Two motor housings stand end to end, 266 mm long together, and run warm in continuous use. Design the cooler that bridges both on one diagonal flat. The flat is 58 mm wide and lies 91.5 mm from the drive's axis. Each housing has four M4 threads, 9 mm deep, 20 mm to one side of the flat's centreline and 23 mm to the other, at 27.5 and 109 mm from the seam.

Air rises along the axis. Stay within 145 mm of the axis, and at least 1 mm inside the housings' ends, since the upper one meets the buffers. On the 20 mm side hangs a spring cage, 39 mm across, its centre 121 mm out and 60 mm sideways; toward the cooler it reaches 17.7 mm from that centre. Above the seam, leave 15 mm beside it, from 110 mm outwards, for hanging it by hand. Cables may need tying to the cooler's edge. 400 a year.

Rising air wants straight fins along the axis, and that is a constant section, so this is a 6063 extrusion cut to 262 mm. It ends 2 mm inside the housings at each end.

The foot is 56 mm wide. Nine fins, eight of them at 8 mm pitch, reach from 110 to 137 mm. The outer corners stay within 142 mm of the axis.

Eight screws hold it. Pockets milled between and through the fins let the heads down to a floor at 104 mm, leaving 12.5 mm of metal under them. At both ends the same strips of fin are cleared.

With all its fins the section would come within about 11 mm of the spring cage. The outermost fin is therefore milled off from 3 mm below the seam to the top, which opens about 19 mm. Two slots of 14 by 4 mm through the edge take cable ties. Both lie below the seam: above it, with the fin gone, just 1.2 mm of metal would be left outside such a slot, and a tightened tie could bend it.

The part in FreeCAD (millimetres):

```python
"""Relieved sink."""

import FreeCAD as App
import Part
from FreeCAD import Vector

SINK_SEAT, SINK_WAIST, SINK_ROOT, SINK_TIP, SINK_END_U = 91.5, 103, 110, 137, 131
SINK_FOOT, FIRST_FIN, FIN_PITCH, SINK_FINS, FIN_ROOT, FIN_TIP = 28, 30.5, 8, 9, 2.4, 1.6
LAST_FIN_T = (-35, -31)
SINK_SCREW_T, SINK_SCREW_U, SINK_FLOOR = (20, -23), (27.5, 109), 104
GAP_T, GAP_L, GAP_R, END_GAP_U, RELIEF_FROM = ((8.5, 28.5), (-30.5, -19)), 14, 4.5, 98, -3
TIE_SLOT_S = 106.8
TIE_SLOT_L = 14
TIE_SLOT_W = 4
CLEAR = {2.5: 2.9, 3: 3.4, 4: 4.5, 5: 5.5, 6: 6.6, 8: 9}


def prism(points, low, high):
    corners = [Vector(x, y, low) for x, y in points]
    return Part.Face(Part.makePolygon(corners + corners[:1])).extrude(Vector(0, 0, high - low))


def block(x, y, z):
    """A box between pairs of coordinates."""
    return Part.makeBox(abs(x[1] - x[0]), abs(y[1] - y[0]), abs(z[1] - z[0]), Vector(min(x), min(y), min(z)))


def tie_slot(x, y, z, depth):
    """A slot along Z, centred on x and z, that goes down from y."""
    r = TIE_SLOT_W / 2
    h = TIE_SLOT_L / 2 - r
    a, b = Vector(x - r, y, z - h), Vector(x + r, y, z - h)
    c, d = Vector(x + r, y, z + h), Vector(x - r, y, z + h)
    wire = Part.Wire([
        Part.Arc(a, Vector(x, y, z - h - r), b).toShape(),
        Part.LineSegment(b, c).toShape(),
        Part.Arc(c, Vector(x, y, z + h + r), d).toShape(),
        Part.LineSegment(d, a).toShape(),
    ])
    return Part.Face(wire).extrude(Vector(0, -depth, 0))


def fins(middles, root, tip):
    """Corner points of tapered fins that stand along X, in the order of their middles."""
    way = 1 if middles[1] > middles[0] else -1
    return [p for y in middles for p in ((root, y - way * FIN_ROOT / 2), (tip, y - way * FIN_TIP / 2), (tip, y + way * FIN_TIP / 2), (root, y + way * FIN_ROOT / 2))]


SINK_EDGE = FIRST_FIN + FIN_ROOT / 2
SINK_SECTION = [(SINK_SEAT, SINK_FOOT), (SINK_WAIST, SINK_EDGE), *fins([FIRST_FIN - k * FIN_PITCH for k in range(SINK_FINS - 1)], SINK_ROOT, SINK_TIP),
                (SINK_ROOT, LAST_FIN_T[1]), (SINK_TIP, LAST_FIN_T[1]), (SINK_TIP, LAST_FIN_T[0]), (SINK_WAIST, LAST_FIN_T[0]), (SINK_SEAT, -SINK_FOOT)]
SINK_STATIONS = [k * u for u in SINK_SCREW_U for k in (1, -1)]
SINK_HOLES = [Part.makeCylinder(CLEAR[4] / 2, SINK_FLOOR - SINK_SEAT, Vector(SINK_FLOOR, t, z), Vector(-1, 0, 0)) for t in SINK_SCREW_T for z in SINK_STATIONS]
relieved = True

sink = prism(SINK_SECTION, -SINK_END_U, SINK_END_U)
for low, high in GAP_T:  # ways down to the screws
    for z in SINK_STATIONS:
        gap = block((SINK_FLOOR, SINK_FLOOR + SINK_TIP), (low, high), (z - GAP_L / 2, z + GAP_L / 2))
        gap = gap.makeFillet(GAP_R, [e for e in gap.Edges if abs(e.Length - SINK_TIP) < 0.001])
        sink = sink.cut(gap)
    for k in (1, -1):
        sink = sink.cut(block((SINK_ROOT, SINK_TIP), (low, high), (k * END_GAP_U, k * SINK_END_U)))
sink = sink.removeSplitter()

for z in SINK_STATIONS:  # slots for cable ties, only where the edge keeps its fin
    if z < RELIEF_FROM or not relieved:
        sink = sink.cut(tie_slot(TIE_SLOT_S, SINK_EDGE, z, SINK_EDGE - GAP_T[0][1] + GAP_R))
if relieved:  # room for the spring
    sink = sink.cut(block((SINK_ROOT, SINK_TIP), (GAP_T[0][1], SINK_EDGE), (RELIEF_FROM, SINK_END_U)))
for hole in SINK_HOLES:
    sink = sink.cut(hole)

result = sink.removeSplitter()
Part.show(result)
```
